A control board hangs parts-down under a desktop machine and needs a cover against fingers and paper dust. Datum: the middle of the board's back, z toward the parts (downward in use).

The board is 80 × 130 × 1.6 mm with corners of 3 mm. M3 screws at (±32, ±57) must hold board and cover together onto standoffs behind it. The tallest parts reach z 13.6. A steel sheet lies at z −4.8 and a flange at x −43.8.

Plugs enter from the left at y 38 (10 mm round, axis at z 8.1) and y −2 (13.5 × 12.5 mm, axis at z 7.1). Eight more fill the right edge from y −46.5 to 46, up to z 7.7.

Four drivers give off 1.7 W each, and there is no fan. 2,000 a year.

Four deep screw wells, many vents and plug openings in one piece suit an ABS moulding. The tool stays a plain two-plate one because every side opening runs out to the rim, so nothing needs a slide. Walls are 2 mm, the sides of the wells 1.2 mm, with 1° draft.

Outside it is 85 × 135 × 22 mm. That leaves 1.3 mm to the flange, 0.8 mm to the steel sheet and 2.4 mm over the tallest parts. The wells reach down to the board, so the same four screws press the cover on the board and the board on its standoffs.

The heat, 6.8 W in all, has to leave by itself. Hung upside down, the cover takes in air through 26 slots of 24 × 3 mm in its lowest face. Warm air leaves level with the board, through two 19 mm openings at each end and over the plugs on the right.

The model, in CadQuery:

```python
"""Board cover, drawn about the middle of the board's back, z toward the parts. JACK_Y, USB_Y and the ports are given in the machine's y, which runs the other way."""

import math
import cadquery as cq

BED_TOP = 46
FLANGE = 24
M3 = 3.4
BOARD_W = 80
BOARD_L = 130
BOARD_T = 1.6
BOARD_R = 3
BOARD_INSET = 8
STANDOFF = 6
BOARD_Z = BED_TOP - STANDOFF
JACK_Y = -38
USB_Y = 2
MOTOR_PORTS = {"near motor": -23, "far motor": -7, "x motor": 18, "lift motor": 34}  # along the right edge
SWITCH_PORTS = {"power": -46, "near home": -36, "far home": 5.5, "x home": 46.5}
PORTS = {**MOTOR_PORTS, **SWITCH_PORTS}
COVER_WALL, COVER_H, COVER_GAP, COVER_DRAFT, COVER_ROOT, WELL_D = 2, 22, 0.5, 1, 1, 7.2
VENTS, VENT_PITCH, VENT_L, VENT_W = 13, 7, 24, 3
OUTLET_X, OUTLET_W, OUTLET_H = 14.5, 19, 10  # air comes in by the vents below, and leaves level with the board at both ends and over the plugs
SIDES = (-1, 1)
BOARD_HOLES = [(a * (BOARD_W / 2 - BOARD_INSET), b * (BOARD_L / 2 - BOARD_INSET)) for a in SIDES for b in SIDES]

COVER_RIM = BOARD_Z - (BED_TOP - FLANGE) - COVER_H  # the rim, beyond the board's back


def cover_body(inset):
    """The cover's outside, or with inset = its wall the room in it."""
    grow = 2 * (COVER_GAP + COVER_WALL - inset)
    profile = cq.Sketch().rect(BOARD_W + grow, BOARD_L + grow).vertices().fillet(BOARD_R + COVER_WALL - inset)
    return (
        cq.Workplane("XY", origin=(0, 0, COVER_RIM))
        .placeSketch(profile)
        .extrude(COVER_H - inset, taper=COVER_DRAFT)
        .faces(">Z")
        .edges()
        .fillet(COVER_WALL + COVER_ROOT - inset)
    )


def cover_wells(wall):
    """The four wells that press the board onto its standoffs, or with wall = 0 their hollows."""
    foot = BOARD_T + COVER_WALL - wall
    height = COVER_RIM + COVER_H - foot - wall / 2
    radius = WELL_D / 2 + wall * 0.6
    cone = cq.Solid.makeCone(radius, radius + height * math.tan(math.radians(COVER_DRAFT)), height)
    well = cq.Workplane(obj=cone).faces("<Z").edges().fillet(0.6).val()
    return (
        cq.Workplane("XY", origin=(0, 0, foot))
        .pushPoints(BOARD_HOLES)
        .eachpoint(lambda loc: well.moved(loc))
    )


def cover_notches():
    """Ways for the plugs and for the warm air, open at the rim."""
    plugs = sorted(PORTS.values())
    notches = []
    sides = [(-1, -JACK_Y, 11, 14), (-1, -USB_Y, 14, 14), (1, -(plugs[0] + plugs[-1]) / 2, plugs[-1] - plugs[0] + 10, 10)]
    ends = [(side, a * OUTLET_X, OUTLET_W, OUTLET_H) for side in SIDES for a in SIDES]
    for wall, away, ways in (("YZ", BOARD_W / 2, sides), ("XZ", BOARD_L / 2, ends)):
        for side, middle, wide, high in ways:
            flare = (high - COVER_RIM) * math.tan(math.radians(3))
            corners = [
                (-wide / 2 - flare, COVER_RIM),
                (wide / 2 + flare, COVER_RIM),
                (wide / 2, high),
                (-wide / 2, high),
            ]
            profile = cq.Sketch().polygon(corners + corners[:1]).vertices(">Y").fillet(1)
            notches.append(
                cq.Workplane(wall)
                .workplane(offset=side * (away + COVER_GAP))
                .center(middle, 0)
                .placeSketch(profile)
                .extrude(COVER_WALL + 3, both=True)
            )
    return notches


cover = cover_body(0).cut(cover_body(COVER_WALL)).union(cover_wells(COVER_WALL))
cover = (
    cover.edges("%CIRCLE")
    .filter(lambda e: e.IsClosed() and abs(e.Center().z - (COVER_RIM + COVER_H - COVER_WALL)) < 0.01)
    .fillet(COVER_ROOT)
)
cover = cover.cut(cover_wells(0))
for notch in cover_notches():
    cover = cover.cut(notch)

vents = (
    cq.Workplane("XY", origin=(0, 0, COVER_RIM + COVER_H))
    .rarray(VENT_L + 8, VENT_PITCH, 2, VENTS)
    .slot2D(VENT_L, VENT_W)
    .extrude(-COVER_WALL - 1, taper=3)
)
screws = (
    cq.Workplane("XY", origin=(0, 0, BOARD_T))
    .pushPoints(BOARD_HOLES)
    .circle(M3 / 2)
    .extrude(COVER_WALL)
)

result = cover.cut(vents).cut(screws)
```
